Cell builders want to hang their own small kit behind a robot's waist, where it turns with the arm. Give them a shelf with one M8 clearance hole.

The shelf lies on a milled iron ledge, 90 mm wide, with two M8 threads 66 mm apart. From the midpoint of those threads, the ledge runs 13 mm to the rear. Two screw heads stand on it ahead of the threads, their nearest edge 26 mm away. The customer's hole belongs 48 mm behind the thread line and 36 mm to the right. Behind the ledge there is free air.

The kit weighs up to 5 kg, but expect somebody to put a foot on the shelf: 1000 N at its rear edge. It is indoors, in a cleanroom. We build 300 robots a year, one shelf each.

This is a flat cantilever with three holes, so it is laser cut from S235 plate, drilled, tumbled and blackened. A folded sheet shelf would need ribs to carry a foot.

The block is 114 mm wide and 74 mm deep. Its front edge is 11 mm ahead of the screw line, which leaves 15 mm to the screw heads. Its rear edge is 63 mm behind the line, so the customer's hole has 10 mm of metal behind it.

A foot on the rear edge acts 50 mm beyond the ledge: 1000 × 50 / (114 × 15² / 6) = 12 MPa. The 15 mm thickness is thus far more than strength asks for. All three holes are 9 mm, plain through holes. The rear corners are cut off at 8 mm and all corners rounded, because people walk past them.

The part in build123d (millimetres):

```python
"""Rear block. The origin lies on the waist's axis, level with the ledge's top and 135 mm ahead of the midpoint of the threads; -y runs to the rear, +x to the right."""

import math
from typing import NamedTuple
from build123d import *

class Holes(NamedTuple):
    """Holes entered from one side at one level. kind: drilled, reamed, tapped, tapped through, milled or bored."""
    side: str
    level: float
    at: list
    d: float
    depth: float
    kind: str = "drilled"


class Pocket(NamedTuple):
    """What a cutter clears inside an outline, from one side, between two levels. kind: pocket, face if it is open all round, or groove if it only follows the outline."""
    side: str
    top: float
    floor: float
    outline: list
    kind: str = "pocket"


LEAD_IN = 0.8
PITCH = {3: 0.5, 4: 0.7, 5: 0.8, 6: 1, 8: 1.25, 10: 1.5, 12: 1.75, 16: 2}
CLEAR = {3: 3.4, 4: 4.5, 5: 5.5, 6: 6.6, 8: 9, 10: 11, 16: 18}
GROOVE = 2.5
BLOCK = [(-57, -124, 3), (-57, -190, 3), (-49, -198, 3), (49, -198, 3), (57, -190, 3), (57, -124, 3)]
BLOCK_HEIGHT, BLOCK_SCREWS, BLOCK_HOLES = 15, [(-33, -135), (33, -135)], [(36, -183)]
WAYS = {"+X": (1, 0, 0), "-X": (-1, 0, 0), "+Y": (0, 1, 0), "-Y": (0, -1, 0), "+Z": (0, 0, 1), "-Z": (0, 0, -1)}


def point(side, level, at=(0, 0)):
    """The point at that level along the side's axis; at gives the other two coordinates in the order x, y, z."""
    axis = "XYZ".index(side[-1])
    return Vector(*at[:axis], level, *at[axis:])


def seat(side, level, at=(0, 0), turn=0):
    """A place whose z points out of that side."""
    return Plane(point(side, level, at), (0, 1, 0) if side[1] == "X" else (1, 0, 0), WAYS[side]).location * Rot(0, 0, turn)


def across(axis, level):
    return {"X": Plane.YZ.offset(level), "Y": Plane.XZ.offset(-level), "Z": Plane.XY.offset(level)}[axis]


def rounded(corners):
    """A face from corners (a, b) or (a, b, radius)."""
    turns = sum(p[0] * q[1] - q[0] * p[1] for p, q in zip(corners, [*corners[1:], corners[0]]))
    corners = list(corners if turns > 0 else reversed(corners))
    edges, ends = [], []
    for before, here, after in zip([corners[-1], *corners], corners, [*corners[1:], corners[0]]):
        corner, radius = Vector(here[:2]), here[2] if len(here) > 2 else 0
        back, on = (Vector(before[:2]) - corner).normalized(), (Vector(after[:2]) - corner).normalized()
        half = math.radians(back.get_angle(on)) / 2
        reach = radius / math.tan(half)
        ends.append((corner + back * reach, corner + on * reach))
        if radius:
            edges.append(Edge.make_three_point_arc(ends[-1][0], corner + (back + on).normalized() * (radius / math.sin(half) - radius), ends[-1][1]))
    edges += [Edge.make_line(a[1], b[0]) for a, b in zip(ends, [*ends[1:], ends[0]]) if (a[1] - b[0]).length > 1e-6]
    face = Face(Wire(edges))
    return face if face.normal_at().Z > 0 else -face


def prism(shape, axis, start, end, taper=0, mode=Mode.ADD):
    """Extrudes a face or a list of corners along an axis, from one level to another."""
    face = across(axis, start) * (rounded(shape) if isinstance(shape, list) else shape)
    way = Vector(WAYS["+" + axis]) * math.copysign(1, end - start)
    faces = [f if f.normal_at().dot(way) > 0 else -f for f in face.faces()]
    return extrude(faces, amount=abs(end - start), taper=taper, mode=mode)


def spun(corners, mode=Mode.ADD):
    """Revolves corners (r, z) about z."""
    return revolve(Plane.XZ * rounded(corners), Axis.Z, mode=mode)


def band(face, width):
    return Face(face.outer_wire().offset_2d(width / 2), [face.outer_wire().offset_2d(-width / 2)])


def hole_shape(holes):
    """One hole, its mouth on z = 0: a tap's hole goes on at the core size, a bored seat has a lead-in."""
    r, depth = holes.d / 2, holes.depth
    corners = [(0, 0), (r, 0), (r, -depth), (0, -depth)]
    if holes.kind == "tapped":
        core, below = r - PITCH[holes.d] / 2, depth + 2 * PITCH[holes.d]
        corners[3:] = [(core, -depth), (core, -below), (0, -below)]
    if holes.kind == "bored":
        corners[1:2] = [(r + LEAD_IN, 0), (r, -LEAD_IN)]
    with BuildPart() as hole:
        spun(corners)
    return hole.part


def machine(cuts):
    """Takes faces, pockets and holes out of the part that is being built."""
    for cut in cuts:
        if isinstance(cut, Pocket):
            prism(band(cut.outline, GROOVE) if cut.kind == "groove" else cut.outline, cut.side[1], cut.top, cut.floor, mode=Mode.SUBTRACT)
        else:
            hole = hole_shape(cut)
            add([seat(cut.side, cut.level, at) * hole for at in cut.at], mode=Mode.SUBTRACT)


BLOCK_CUTS = [Holes("+Z", BLOCK_HEIGHT, BLOCK_SCREWS + BLOCK_HOLES, CLEAR[8], BLOCK_HEIGHT)]

with BuildPart() as block:
    prism(BLOCK, "Z", 0, BLOCK_HEIGHT)
    machine(BLOCK_CUTS)

result = block.part
```
